Each stage uses three slotted optical sensors, all held the same way, so we need 450 of these brackets a year.

Datum: the sensor's mounting face, and the surface under the bracket. The sensor's flange, 26 wide, 9 high and 3 thick, bears on the front of that face. Two M3 screws pass through it from the front, 19 mm apart and 6.3 mm up, and reach 3 mm past the face. The sensor's body is 7 mm wide, fills the height from 0.3 to 12.3 mm, and extends 9 mm behind the face. Sleeved leads continue straight back from there, at least 1.8 mm above the surface.

The surface has two M3 threads 13.5 mm behind the face, 15 mm apart. A driver reaches them from above only. The bracket carries a 5 g sensor and the odd tug on its leads. Cleanroom, dry.

The sensor's body sits almost on the deck, so the bracket has to go round it. An 8 mm notch splits the upright into two ears and runs 9.5 mm back into the foot, which clears the 7 × 9 mm tail by half a millimetre. Behind the notch the foot stays whole and joins the ears. It is 1.5 mm thick, so the leads pass over it.

The sensor's screws come from the front and stand only 1.5 mm out of the sheet, too little for a 2.4 mm high nut. Each ear therefore has an M3 thread in a drawn collar, 2.7 mm long in all, which uses nearly the whole 3 mm of screw.

DC01 draws and bends well, and nickel keeps it from rusting. Notch, holes and collars are made in the flat, then one bend of 1 mm inside radius forms the part: 27 wide, 19 long, 11.5 high. The foot's 3.4 mm holes let the sensor be shifted slightly.

The model, in FreeCAD:

```python
"""Sensor bracket."""

import math

import FreeCAD as App
import Part
from FreeCAD import Vector

CLEAR = {2.5: 2.9, 3: 3.4, 4: 4.5, 5: 5.5}  # ISO 273 medium
SHEET_T, SHEET_R, COLLAR_H = 1.5, 1, 1.2  # brackets: thickness, bend radius, and the collar drawn at each M3 thread
SENSOR_H = 12
SENSOR_LIFT = 0.3
SENSOR_TAIL = 9
SENSOR_HOLE_Y = 9.5
SENSOR_Z = SENSOR_LIFT + SENSOR_H / 2
BRACKET_W, BRACKET_L, BRACKET_H, BRACKET_NOTCH, BRACKET_CHAMFER = 27, 19, 11.5, 8, 4
BRACKET_NOTCH_X = SENSOR_TAIL + 0.5
BRACKET_HOLES = [(13.5, -7.5), (13.5, 7.5)]


def collared(body, m, y, z):
    """A thread in sheet, with its collar drawn out on the far side."""
    along = Vector(1, 0, 0)
    collar = Part.makeCylinder((m + SHEET_T) / 2, COLLAR_H, Vector(SHEET_T, y, z), along)
    bore = Part.makeCylinder(m / 2, SHEET_T + COLLAR_H, Vector(0, y, z), along)
    return body.fuse(collar).removeSplitter().cut(bore)


def angle_section(foot, high):
    """Side view of a bracket."""
    t = SHEET_T
    c = t + SHEET_R  # both bend arcs are centred on (c, c)
    outer = c - c * math.sqrt(0.5)
    inner = c - SHEET_R * math.sqrt(0.5)
    edges = [
        Part.LineSegment(Vector(c, 0, 0), Vector(foot, 0, 0)),
        Part.LineSegment(Vector(foot, 0, 0), Vector(foot, 0, t)),
        Part.LineSegment(Vector(foot, 0, t), Vector(c, 0, t)),
        Part.Arc(Vector(c, 0, t), Vector(inner, 0, inner), Vector(t, 0, c)),
        Part.LineSegment(Vector(t, 0, c), Vector(t, 0, high)),
        Part.LineSegment(Vector(t, 0, high), Vector(0, 0, high)),
        Part.LineSegment(Vector(0, 0, high), Vector(0, 0, c)),
        Part.Arc(Vector(0, 0, c), Vector(outer, 0, outer), Vector(c, 0, 0)),
    ]
    return Part.Face(Part.Wire([e.toShape() for e in edges]))


def bracket_plan():
    """Two ears, with the sensor's notch between them."""
    half = [(BRACKET_NOTCH_X, BRACKET_NOTCH / 2), (0, BRACKET_NOTCH / 2), (0, BRACKET_W / 2), (BRACKET_L - BRACKET_CHAMFER, BRACKET_W / 2), (BRACKET_L, BRACKET_W / 2 - BRACKET_CHAMFER)]
    points = [*half, *((x, -y) for x, y in half[::-1]), half[0]]
    return Part.Face(Part.makePolygon([Vector(x, y, 0) for x, y in points]))


SENSOR_HOLES = [(-SENSOR_HOLE_Y, SENSOR_Z), (SENSOR_HOLE_Y, SENSOR_Z)]

section = angle_section(BRACKET_L, BRACKET_H)
section.translate(Vector(0, -BRACKET_W, 0))
p = section.extrude(Vector(0, 2 * BRACKET_W, 0))
p = p.common(bracket_plan().extrude(Vector(0, 0, BRACKET_H))).removeSplitter()
for x, y in BRACKET_HOLES:
    p = p.cut(Part.makeCylinder(CLEAR[3] / 2, SHEET_T, Vector(x, y, 0)))
for y, z in SENSOR_HOLES:
    p = collared(p, 3, y, z)

result = p.removeSplitter()
Part.show(result)
```
